- Aims the right-hand lens of a wafer detector: it swings about an upright pivot, and the lens plate tilts in it. 120 a year.
- Datum: pivot axis at lens height; x outward, y rearward, z up.
- Riser head above the pivot: underside at z = 11, 4 mm thick, 10 wide, inner end at x = -3. An M2.5 x 8 screw passes down through it. Below the head stands the riser's stem, also 10 wide, with its inner face at x = 3.
- Swing: 12° either way, then a stop.
- Lens plate: 3 mm thick, 20 high, front face at y = -2.5, outer end at x = -9 with 5 mm corners. It turns on an M2.5 x 8 screw from the front at x = -14, z = 0. The lens lies inward, and needs -1.5° to 14° of lift between stops.
- A wire clamp 17 x 13 mm sits on top, with M2 screws at x = -16 and -9, y = -1.1, reaching 3 mm down.
- Top no higher than z = 15.
- Hand-set; near a light sensor.

Both adjustments get their stops from the block's own shape. The body spans x = -21 to -4, 13 mm deep. An ear, 5.4 mm wide and 5 thick, reaches under the riser head and takes the pivot screw. The body rises past the head's end with a 1 mm gap. Turning closes that gap at about 12°, where 3 cos 12° + 5 sin 12° ≈ 4. The ear ends at x = 2.7, and its corners are chamfered by 1 mm so that they meet the riser's stem no sooner: 2.7 cos 12° + 1.7 sin 12° ≈ 2.99, against 3.

The lens plate lies in a channel open to the rear and inward. Its floor is level and its roof slopes up by 13° toward the lens. Both lie 10.2 mm from the screw's axis, which lets the 20 mm plate turn from -1.5° to 14° before it touches.

In front of the plate 4 mm of wall remains for the clamping screw. The roof is at least 3.3 mm thick at the M2 threads, so 3 mm of screw cannot reach the plate. The top ends at z = 14.5.

Milled 6061, anodised black, gives firm clamping faces and little glare.

The part in build123d (millimetres):

```python
"""Swivel block right. Hangs by its ear under the riser's head. Origin: on the pivot, level with the lens."""

import math
from build123d import *

CLEAR = {2: 2.4, 2.5: 2.9, 3: 3.4, 4: 4.5}
STRIP_Y = (212.5, 218.5)
RISER_W = 10
RISER_HEAD_Z = (75, 79)
RISER_Y = STRIP_Y[1] + RISER_W / 2
PIVOT_X, EAR_W, EAR_T, EAR_CHAMFER = 57.5, 5.4, 5, 1
SWIVEL_X, SWIVEL_Y, SWIVEL_Z = (36.5, 53.5), (217, 230), (51, 78.5)
CHANNEL_H, CHANNEL_END, CHANNEL_R = 20.4, 51.5, 3  # the lens plate lies in a channel of the swivel block
CHANNEL_FLARE = 13
LENS_Z = 64
LENS_PLATE_Y = 221
LENS_PLATE_SCREW_X = 43.5
WIRE_CLAMP_SCREW_X = (41.5, 48.5)
WIRE_CLAMP_SCREW_Y = 222.4
UP = (0, 0, 0)
FRONT = (90, 0, 0)
UNDER = (Align.CENTER, Align.CENTER, Align.MAX)


def spot(x, y, z, facing=UP):
    return Location((x, y, z), facing)


def slab(x, y, z, mode=Mode.ADD):
    """A box between the limits x, y and z."""
    with Locations((sum(x) / 2, sum(y) / 2, sum(z) / 2)):
        Box(abs(x[1] - x[0]), abs(y[1] - y[0]), abs(z[1] - z[0]), mode=mode)


def span(width, middle=0):
    return middle - width / 2, middle + width / 2


def less(limits, origin):
    return tuple(v - origin for v in limits)


def bore(d, depth):
    """A flat-bottomed or through hole under each current location."""
    Cylinder(d / 2, depth, align=UNDER, mode=Mode.SUBTRACT)


def lens_channel(overrun):
    """The right swivel block's channel, run on past its mouth. Origin: on the lens plate's screw."""
    mouth, end = less((SWIVEL_X[0] - overrun, CHANNEL_END), LENS_PLATE_SCREW_X)
    half, flare = CHANNEL_H / 2, math.radians(CHANNEL_FLARE)
    with BuildSketch() as channel:
        Polygon((mouth, -half), (end, -half), *[(x, half / math.cos(flare) - x * math.tan(flare)) for x in (end, mouth)], align=None)
        fillet(channel.vertices(), CHANNEL_R)
    return channel.sketch


x, y, z = less(SWIVEL_X, PIVOT_X), less(SWIVEL_Y, RISER_Y), less(SWIVEL_Z, LENS_Z)
ear, channel = RISER_HEAD_Z[0] - LENS_Z, lens_channel(2 * CHANNEL_R)
with BuildPart() as block:
    slab(x, y, z)
    slab((x[1], EAR_W / 2), span(EAR_W), (ear - EAR_T, ear))
    chamfer(block.edges().filter_by(Axis.Z).group_by(Axis.X)[-1], EAR_CHAMFER)
    with BuildSketch(Plane.XZ.offset(-y[1])):  # channel for the lens plate
        with Locations((LENS_PLATE_SCREW_X - PIVOT_X, 0)):
            add(channel)
    extrude(amount=SWIVEL_Y[1] - LENS_PLATE_Y, mode=Mode.SUBTRACT)
    with Locations((0, 0, ear)):
        bore(2.5, EAR_T)
    with Locations(spot(LENS_PLATE_SCREW_X - PIVOT_X, y[0], 0, FRONT)):
        bore(CLEAR[2.5], LENS_PLATE_Y - SWIVEL_Y[0])
    with Locations([(u - PIVOT_X, WIRE_CLAMP_SCREW_Y - RISER_Y, z[1]) for u in WIRE_CLAMP_SCREW_X]):
        bore(2, z[1])

result = block.part
```
